This is the moving jaw of an electric gripper; it carries the user's finger. Datum: finger seat (z = 0, up into the housing), inner face (x = 0), centre plane (y = 0).

- Finger: two M3 screws at x 4.6 and 14.6; two 2.5 mm pins at x 9.6, y ±3.
- Grip: 50 N, 36 mm below the seat. Stroke 13 mm.
- Rollers: crossed, 3 mm, four in each 14 mm cage, on lines y ±8, z 6.5. Cages travel half the stroke. A 4 mm tab on each, up to z 11.8, may be used to push it back.
- Housing: underside at z 4, ceiling at z 12.5; 16.6 wide between the tracks, 17.4 above z 9.9, and 16 at the mouth where the jaw comes out.
- Drive: a rack's cross groove, 3.24 wide, at x 5.4, y 6.05, z 16.6 to 19.4, reached through a 2.4 mm slot, whose outer end is at x 8 when the jaw is open. Hard stops give 160 N.
- A plate, on M2 screws at y ±4.4, z 8.5, shuts the outer end.

3,000 a year.

Rollers run directly on this piece, so I make it in one from bearing steel 100Cr6: milled soft, raceways induction hardened, then the seat ground and both raceways ground from it. That ties the finger to the rollers without a joint.

The block is 19.5 mm long and 15.4 wide, 0.6 mm clear of the tracks and 0.3 mm clear of the mouth on each side. Each flank has a 90 degree V with a relief at its root. Top at z 12.2 leaves 0.3 mm under the ceiling. The finger seat is a 2 mm high pad, 18.2 x 11 mm.

At the inner end, ears widen the top to 16.8 mm. They meet a cage's tab if the cage creeps, so no roller leaves the raceway.

A post of 7 x 2 mm passes through the slot, and its end also stops the jaw when open. On it stands a tenon of 3.2 x 2 mm, with 0.04 mm of play in the groove. At 160 N its root sees 160 x 1.6 / 3.4 = 75 MPa.

CAD program (FreeCAD, mm):

```python
"""Jaw. Origin in the plane of the finger seat, at the inner face."""

import math
import FreeCAD as App
import Part
from FreeCAD import Vector

TAP_DRILL = {2: 1.6, 2.5: 2.05, 3: 2.5, 4: 3.3}
RUN_OUT = {2: 0.8, 2.5: 1, 3: 1, 4: 1.5}  # drilled on under a blind thread
REAMER_RUN_OUT = 0.5
STROKE, CLOSED_GAP = 13, 1  # stroke of each jaw, and the gap between the seats when the jaws meet
JAW_L, JAW_W, SEAT_L = 19.5, 15.4, 18.2
JAW_TOP = 12.2
SEAT_W, SEAT_H = 11, 2  # finger seat
SEAT_X = (CLOSED_GAP + SEAT_L) / 2
JAW_EDGE = 0.3
FINGER_THREAD_DEPTH, FINGER_PIN_D, FINGER_PIN_DEPTH = 4, 2.5, 3.2  # M3, and 2.5 H7 for ISO 8734 dowels
FINGER_THREADS = [(SEAT_X + x, 0) for x in (-5, 5)]
FINGER_PINS = [(SEAT_X, y) for y in (-3, 3)]
POST_X, POST_Y, POST_L, POST_W, POST_TOP = 4.5, 6.05, 7, 2, 16.3  # rises through the base, behind the rack's teeth
TENON_X, TENON_L, TENON_TOP = 5.4, 3.2, 19.2  # the rack drives it at the height of the mesh
END_SCREW_Y = 4.4
END_SCREW_Z = 8.5
END_THREAD_DEPTH = 3.8
ROLLER_D = 3
ROLLER_PITCH = 3.5
ROLLERS = 4
ROLLER_Z, ROLLER_GAP, ROLLER_MARGIN = 6.5, 0.6, 0.85  # the margin is what the open jaw has left of its raceway
ROLLER_Y = (JAW_W + ROLLER_GAP) / 2
VEE = ROLLER_D / 2 * math.sqrt(2)  # from the roller line to the root of a 90 degree raceway
VEE_RELIEF_W = 0.5  # run-out for the grinding wheel
CAGE_TAB_L = 4
CAGE_PLAY = 0.2
OPEN_CAGE_X = STROKE + ROLLER_MARGIN + (ROLLERS - 1) * ROLLER_PITCH / 2
EAR_W, EAR_Z, EAR_RAMP = 16.8, 10.2, 2.4  # the jaw's ears take a creeping cage along by its tab
EAR_L = OPEN_CAGE_X - CAGE_TAB_L / 2 - CAGE_PLAY - STROKE
EAR_HALF = [(0, JAW_W / 2), (EAR_RAMP, EAR_W / 2), (EAR_L, EAR_W / 2)]
DOWN = Vector(0, 0, -1)


def flipped(points):
    return [(x, -y) for x, y in points]


def polygon_face(points):
    return Part.Face(Part.makePolygon(points + points[:1]))


def placed(shape, point, rotation):
    return shape.transformed(App.Placement(point, rotation).toMatrix())


def drill_point(d):
    return d / 2 / math.tan(math.radians(70))


def tapped_hole(d, depth):
    """A blind thread below z = 0, with its run-out and drill point."""
    core, drilled = TAP_DRILL[d], depth + RUN_OUT[d]
    thread = Part.makeCylinder(d / 2, depth, Vector(0, 0, 0), DOWN)
    run_out = Part.makeCylinder(core / 2, drilled - depth, Vector(0, 0, -depth), DOWN)
    point = Part.makeCone(core / 2, 0, drill_point(core), Vector(0, 0, -drilled), DOWN)
    return thread.multiFuse([run_out, point])


def pin_hole(d, depth, edge=0.1):
    """A reamed blind hole below z = 0, with a lead-in and a flat floor under the reamer's reach."""
    r = d / 2
    lead_in = Part.makeCone(r + edge, r, edge, Vector(0, 0, 0), DOWN)
    reamed = Part.makeCylinder(r, depth - edge, Vector(0, 0, -edge), DOWN)
    run_out = Part.makeCylinder(r - 0.1, REAMER_RUN_OUT, Vector(0, 0, -depth), DOWN)
    return lead_in.multiFuse([reamed, run_out])


def raceway_section(y, z):
    """The square that crossed rollers fill, with the relief at both roots; across x."""
    h = VEE_RELIEF_W / 2
    points = [
        (-VEE, -h), (h - VEE, -h), (0, -VEE), (VEE - h, -h), (VEE, -h),
        (VEE, h), (VEE - h, h), (0, VEE), (h - VEE, h), (-VEE, h),
    ]
    return polygon_face([Vector(0, y + dy, z + dz) for dy, dz in points])


base = Part.makeBox(JAW_L, JAW_W, JAW_TOP - SEAT_H, Vector(0, -JAW_W / 2, SEAT_H))
base = base.makeChamfer(JAW_EDGE, [
    e for e in base.Edges
    if abs(e.CenterOfMass.z - SEAT_H) < 0.01 and abs(e.CenterOfMass.y) > JAW_W / 2 - 0.01
])

seat = Part.makeBox(SEAT_L, SEAT_W, SEAT_H, Vector(SEAT_X - SEAT_L / 2, -SEAT_W / 2, 0))
seat = seat.makeChamfer(JAW_EDGE, [e for e in seat.Edges if e.BoundBox.ZLength > SEAT_H - 0.01])

ear_points = flipped(EAR_HALF) + EAR_HALF[::-1]
ears = polygon_face([Vector(x, y, EAR_Z) for x, y in ear_points]).extrude(Vector(0, 0, JAW_TOP - EAR_Z))

r = POST_W / 2
x1, x2 = POST_X - POST_L / 2 + r, POST_X + POST_L / 2 - r
y1, y2 = POST_Y - r, POST_Y + r
slot = Part.Wire([
    Part.LineSegment(Vector(x1, y1, JAW_TOP), Vector(x2, y1, JAW_TOP)).toShape(),
    Part.Arc(Vector(x2, y1, JAW_TOP), Vector(x2 + r, POST_Y, JAW_TOP), Vector(x2, y2, JAW_TOP)).toShape(),
    Part.LineSegment(Vector(x2, y2, JAW_TOP), Vector(x1, y2, JAW_TOP)).toShape(),
    Part.Arc(Vector(x1, y2, JAW_TOP), Vector(x1 - r, POST_Y, JAW_TOP), Vector(x1, y1, JAW_TOP)).toShape(),
])
post = Part.Face(slot).extrude(Vector(0, 0, POST_TOP - JAW_TOP))
tenon = Part.makeBox(TENON_L, POST_W, TENON_TOP - POST_TOP, Vector(TENON_X - TENON_L / 2, y1, POST_TOP))

jaw = base.multiFuse([seat, ears, post, tenon]).removeSplitter()

for side in (-1, 1):
    jaw = jaw.cut(raceway_section(side * ROLLER_Y, ROLLER_Z).extrude(Vector(JAW_L, 0, 0)))

outward = App.Rotation(Vector(0, 1, 0), 90)
for y in (-END_SCREW_Y, END_SCREW_Y):
    jaw = jaw.cut(placed(tapped_hole(2, END_THREAD_DEPTH), Vector(JAW_L, y, END_SCREW_Z), outward))

facing_down = App.Rotation(Vector(1, 0, 0), 180)
for x, y in FINGER_THREADS:
    jaw = jaw.cut(placed(tapped_hole(3, FINGER_THREAD_DEPTH), Vector(x, y, 0), facing_down))
for x, y in FINGER_PINS:
    jaw = jaw.cut(placed(pin_hole(FINGER_PIN_D, FINGER_PIN_DEPTH), Vector(x, y, 0), facing_down))

result = jaw.removeSplitter()
Part.show(result)
```
